- Fixes a motor pod to the end of a drone's arm. The depot must be able to take the pod off and refit it at the same angle.
- Datum: where the arm's axis crosses the rotor's axis.
- Arm: carbon tube, 25 mm outside and 23 mm inside. It ends 51 mm from the datum and has a 3 mm hole in its top wall at 63 mm. A locking collar with an O-ring rides on the tube, and comes off only over this end.
- Pod: a flat end, 33 x 33 mm, at 48 mm from the datum. It runs from 15.5 mm above the arm's axis to 17.5 mm below, with a 22 mm bore on that axis and four M2.5 threads at ±12.3 mm from it.
- Loads: 56 N upward at the datum, and 1.4 N m about the rotor's axis.
- Two 3.2 mm leads and two of up to 2 mm pass through.
- Blades pass underneath: stay within 35 mm below the arm's axis.
- 1,600 a year, outdoors.

The flange's screws would free the pod from a bonded clamp too, but the collar and its O-ring would be trapped on the tube. So this is a split clamp, milled from 6061 and anodised: bare aluminium corrodes against carbon outdoors, and could seize on the tube. The bore is 25.05 mm and holds 24.5 mm of tube, about one diameter. The barrel is 28.5 mm outside, leaving a 1.7 mm wall that bends enough to close.

A 1.6 mm slit runs through a lug underneath, which ends 21.5 mm below the axis and clears the blades. Two M2.5 screws cross the lug, each with 4.2 mm of thread. The slit stops 3 mm short of the flange, so the flange stays whole.

That flange is 33 x 33 x 3 mm. Thrust loads it with 56 N x 48 mm = 2.7 N m, or about 48 N on each of the two lower screws, as it tips about the pod's top edge. A 21.95 mm spigot centres it in the pod, and a 19 mm way passes the leads.

Friction alone wouldn't bring the motor back to its angle. An M3 set screw through the top enters the tube's hole and does.

The part in build123d (millimetres):

```python
"""Tube clamp."""

import math
from build123d import *

SIDES = (1, -1)
CLEAR = {1.6: 1.8, 2: 2.2, 2.5: 2.7, 3: 3.4, 4: 4.5, 5: 5.5}
TUBE_D = 25
CLAMP_INDEX = -63
NECK_W, NECK_L, FLANGE_T, CLAMP_D, CLAMP_TO, CLAMP_PILOT = 33, 48, 3, 28.5, 75.5, 22
FLANGE_SCREWS = [(s * 12.3, t * 12.3) for s in SIDES for t in SIDES]
LUG_W, LUG_DROP, LUG_FROM, SLIT = 10, 21.5, 57, 1.6
LUG_SCREWS = [(-61, -17.5), (-71, -17.5)]


def across_x(x=0):
    """The plane whose sketch axes are y and z."""
    return Plane.YZ.offset(x)


def across_y(y=0):
    """The plane whose sketch axes are x and z; heights on it run to -y."""
    return Plane.XZ.offset(-y)


def barrel(d, z0, z1, spots=((0, 0),), on=Plane.XY, mode=Mode.ADD, draft=0):
    """Round bosses of diameter d at z0, which narrow toward z1 by the draft."""
    end = d - 2 * abs(z1 - z0) * math.tan(math.radians(draft))
    with Locations(*[on.location * Pos(x, y, (z0 + z1) / 2) for x, y in spots]):
        if draft:
            low, high = (d, end) if z1 > z0 else (end, d)
            Cone(low / 2, high / 2, abs(z1 - z0), mode=mode)
        else:
            Cylinder(d / 2, abs(z1 - z0), mode=mode)


def bore(d, z0, z1, spots=((0, 0),), on=Plane.XY, draft=0):
    barrel(d, z0, z1, spots, on, Mode.SUBTRACT, draft)


def countersink(d, z, way, spots=((0, 0),), on=Plane.XY):
    """90 degree cones that are d across at z, and close toward way (1 or -1)."""
    bore(d, z, z + way * (d / 2 - 0.5), spots, on, draft=45)


def slab(x0, x1, y0, y1, z0, z1, mode=Mode.ADD):
    with Locations(((x0 + x1) / 2, (y0 + y1) / 2, (z0 + z1) / 2)):
        Box(abs(x1 - x0), abs(y1 - y0), abs(z1 - z0), mode=mode)


def oblong(w, h, radius=0, spots=((0, 0),)):
    with BuildSketch() as sketch:
        with Locations(*spots):
            if radius * 2 >= min(w, h):
                SlotOverall(max(w, h), min(w, h), rotation=0 if w > h else 90)
            elif radius:
                RectangleRounded(w, h, radius)
            else:
                Rectangle(w, h)
    return sketch.sketch


def prism(sketch, z0, z1, on=Plane.XY, mode=Mode.ADD, draft=0):
    """A sketch extruded from z0 to z1, narrowing by the draft."""
    placed = on.offset(z0).location * sketch
    if draft and z1 < z0:
        placed = Compound([-face for face in placed.faces()])
    return extrude(placed.faces(), amount=abs(z1 - z0), dir=on.z_dir * math.copysign(1, z1 - z0), taper=draft, mode=mode)


def clamp_sketch():
    with BuildSketch() as sketch:
        Circle(CLAMP_D / 2)
        with Locations((0, -LUG_DROP / 2)):
            RectangleRounded(LUG_W, LUG_DROP, 1.5)
        fillet([v for v in sketch.vertices() if -14 < v.Y < -13], 3.3)
    return sketch.sketch


seat = -NECK_L - FLANGE_T
with BuildPart() as clamp:
    prism(clamp_sketch(), seat, -CLAMP_TO, on=across_x())
    slab(seat, -LUG_FROM, -NECK_W / 2, NECK_W / 2, -CLAMP_D / 2 - 2.25, -LUG_DROP, Mode.SUBTRACT)
    prism(oblong(NECK_W, NECK_W, 2), seat, -NECK_L, on=across_x())
    barrel(CLAMP_PILOT - 0.05, -NECK_L, 2 - NECK_L, on=across_x())
    bore(TUBE_D + 0.05, -CLAMP_TO, seat, on=across_x())
    bore(19, -CLAMP_TO, 2 - NECK_L, on=across_x())
    countersink(TUBE_D + 0.85, -CLAMP_TO, 1, on=across_x())
    bore(CLEAR[2.5], seat, -NECK_L, FLANGE_SCREWS, across_x())
    prism(oblong(24, SLIT, SLIT, [(-LUG_FROM - 9, 0)]), -LUG_DROP, -11, mode=Mode.SUBTRACT)
    bore(2.5, -LUG_W, LUG_W, LUG_SCREWS, across_y())
    bore(CLEAR[2.5], -LUG_W, 0, LUG_SCREWS, across_y())
    bore(3, 0, CLAMP_D, [(CLAMP_INDEX, 0)])

result = clamp.part
```
